- Job: a removable lid over the encoder at the rear end of a servo motor.
- Datum: the shaft axis and the joint face, with z forward into the motor and y up.
- It closes a bore of 71 that has a lead-in 1.2 long at 20°. The joint must hold IP67: 1 m of water presses on it with about 40 N.
- M3 threads in the mating part, 7.5 deep, stand at (-34, -20.5), (20.5, -34), (34, 20.5) and (-27.1, 28.4).
- The encoder's wires come to 2 mm in front of the joint face, within a circle of 50.
- The mating end is 77.6 square with recessed corners. At each corner one of the two lobes beside the recess is cut back to 31.3 from the axis, to clear an M4 screw that holds the mating part. A connector's seat, from x = -31.2 to -10.2 and y = 22.5 to 38.7, stands in one recess and carries the fourth M3 thread. M6 bolts on a 90 circle, on the diagonals, are tightened from behind past the cover, with a ball-end key.
- It may reach 15 mm behind the joint.
- Coolant splashes, up to about 100 °C.
- 20,000 a year.

The load is slight; sealing and a low height decide the shape. A die casting in A380 gives the recessed outline and the hollow inside in one straight pull, and only the joint side is turned.

A spigot 3.9 high enters the bore with 0.03 of play. Its groove, 1.2 deep and 2 wide, squeezes a 1.5 O-ring by a fifth, and lies mostly past the lead-in, so the cord seals on the straight bore.

The plate is 4.5 thick. The M3 heads sink into counterbores 3.1 deep, which leaves 1.4 under them and a flat rear face. Inside, a recess thins the floor to 3 and gives the wires more room. The fourth screw sits on an ear, as its thread lies out of the pattern of the other three; the cover therefore fits only one way round.

The part in build123d (millimetres):

```python
"""Encoder cover; origin on the joint face.

Stations (Z_...) only set the outline's draft: they are measured from the motor's front flange, and are negative behind it.
The shield is the mating part.
"""

from math import cos, radians, sin, tan
from build123d import *

FRAME = 80
HOUSING_L, SHIELD_L, COVER_T = 72, 40.5, 4.5
RECESS, RECESS_ROOT, RECESS_LIP, RECESS_FLARE = 26.5, 6, 3.2, 1.5  # the head of an M6 screw passes
NOTCH_WALL, NOTCH_FLOOR, NOTCH_ROOT, NOTCH_LIP, NOTCH_RIDGE = 31.7, 17.2, 3.5, 3, 1.5
EAR_TOP, EAR_R = 33, 2
DRAFT = 0.6
STOCK = 0.5  # left on cast faces that are machined
LEAD_IN = 0.4
GLAND_DEPTH = 1.2
GLAND_W = 2
GLAND_AT = 0.8
REGISTER_H = 3.9
REAR_REGISTER = 71
REGISTER_PLAY = 0.03
COVER_WALL, COVER_RECESS_D, HEAD_SEAT = 3, 64, (6, 3.1)
LOBE_AT = (-34, -20.5)
EAR_AT = (-27.1, 28.4)
CLEARANCE = {2: 2.2, 3: 3.4, 4: 4.5}
Z_SHIELD = -HOUSING_L
Z_COVER = Z_SHIELD - SHIELD_L
PARTING = Plane.XY.offset(STOCK)  # where the die's halves meet
UP = (Align.CENTER, Align.CENTER, Align.MIN)
DOWN = (Align.CENTER, Align.CENTER, Align.MAX)


def slope(angle):
    return tan(radians(angle))


def turned(point, angle):
    x, y = point
    return x * cos(radians(angle)) - y * sin(radians(angle)), x * sin(radians(angle)) + y * cos(radians(angle))


def around(point, count):
    return [turned(point, 360 * k / count) for k in range(count)]


LOBES = around(LOBE_AT, 4)
COVER_SCREWS = [*LOBES[:3], EAR_AT]


def half_section(points):
    """The face that a round piece or a turned cut is revolved from; points are (radius, z)."""
    with BuildSketch(Plane.XZ) as section:
        with BuildLine():
            Polyline(*points, close=True)
        make_face()
    return section.sketch


def from_behind(places, z):
    return [Location((x, y, z), (180, 0, 0)) for x, y in places]


def nearest(sketch, points):
    return [sketch.vertices().sort_by_distance((x, y, 0))[0] for x, y in points]


def body_outline(station):
    """The square with four recessed corners, at the height of that station; the draft narrows it toward the rear."""
    half, less = FRAME / 2, -station * slope(DRAFT)
    lip = RECESS - (half - RECESS) * slope(RECESS_FLARE)
    corner = [(half, lip), (RECESS, RECESS), (lip, half)]
    with BuildSketch() as outline:
        Polygon(*[turned(p, 90 * k) for k in range(4) for p in corner], align=None)
        offset(amount=-less, kind=Kind.INTERSECTION)
        fillet(nearest(outline, around(corner[1], 4)), RECESS_ROOT + less)
        fillet(nearest(outline, around(corner[0], 4) + around(corner[2], 4)), RECESS_LIP - less)
    return outline.sketch


def notched_outline(station):
    """Behind the shield's lugs one lobe of each corner is cut back, to clear a screw."""
    base, less = body_outline(station), (Z_SHIELD - station) * slope(DRAFT)
    wall, floor = less - NOTCH_WALL, NOTCH_FLOOR - less
    with BuildSketch() as outline:
        add(base)
        with PolarLocations(0, 4):
            with Locations((wall, floor)):
                Rectangle(FRAME / 4, FRAME / 4, align=(Align.MAX, Align.MIN), mode=Mode.SUBTRACT)
        fillet(nearest(outline, around((wall, RECESS), 4)), NOTCH_RIDGE - less)
        fillet(nearest(outline, around((wall, floor), 4)), NOTCH_ROOT + less)
        fillet(nearest(outline, around((-FRAME / 2, floor), 4)), NOTCH_LIP - less)
    return outline.sketch


def register_profile(bore):
    """A spigot that rises from z = 0 into that bore; most of the O-ring's groove lies past the bore's lead-in."""
    r, groove, end = (bore - REGISTER_PLAY) / 2, bore / 2 - GLAND_DEPTH, GLAND_AT + GLAND_W
    return [(r - LEAD_IN, REGISTER_H), (r, REGISTER_H - LEAD_IN), (r, end), (groove, end), (groove, GLAND_AT), (r, GLAND_AT), (r, 0)]


SEAT_FOOT = 22.5  # the connector's seat on the shield begins at this height; the ear lies over its end
SEAT_SIDE = NOTCH_WALL - SHIELD_L * slope(DRAFT) - 0.05


def cover_casting():
    """The cover as it leaves the die, with stock on its joint face and spigot."""
    barrel, top = notched_outline(Z_COVER + STOCK), REGISTER_H + STOCK
    with BuildPart() as casting:
        with BuildSketch(PARTING):
            add(barrel)
        extrude(amount=-COVER_T - STOCK, taper=2)
        with BuildSketch(PARTING):
            with Locations((-SEAT_SIDE + 0.1, EAR_TOP)):
                RectangleRounded(12, EAR_TOP - SEAT_FOOT + 3, EAR_R, align=(Align.MIN, Align.MAX))
        extrude(amount=-COVER_T - STOCK, taper=2)
        Cone(REAR_REGISTER / 2 + STOCK, REAR_REGISTER / 2 + 0.3, top, align=UP)
        with Locations((0, 0, top)):
            Cone(COVER_RECESS_D / 2 - 0.5, COVER_RECESS_D / 2, top + COVER_T - COVER_WALL, align=DOWN, mode=Mode.SUBTRACT)
        fillet(casting.edges().filter_by_position(Axis.Z, COVER_WALL - COVER_T - 0.01, COVER_WALL - COVER_T + 0.01), 1)
    return casting.part


casting, top = cover_casting(), REGISTER_H + 1
with BuildPart() as cover:
    add(casting)
    revolve(half_section([(0, top), (FRAME, top), (FRAME, 0), *register_profile(REAR_REGISTER)[::-1], (0, REGISTER_H)]), Axis.Z, mode=Mode.SUBTRACT)
    with Locations(*from_behind(COVER_SCREWS, -COVER_T)):
        CounterBoreHole(CLEARANCE[3] / 2, HEAD_SEAT[0] / 2, HEAD_SEAT[1], COVER_T)

result = cover.part
```
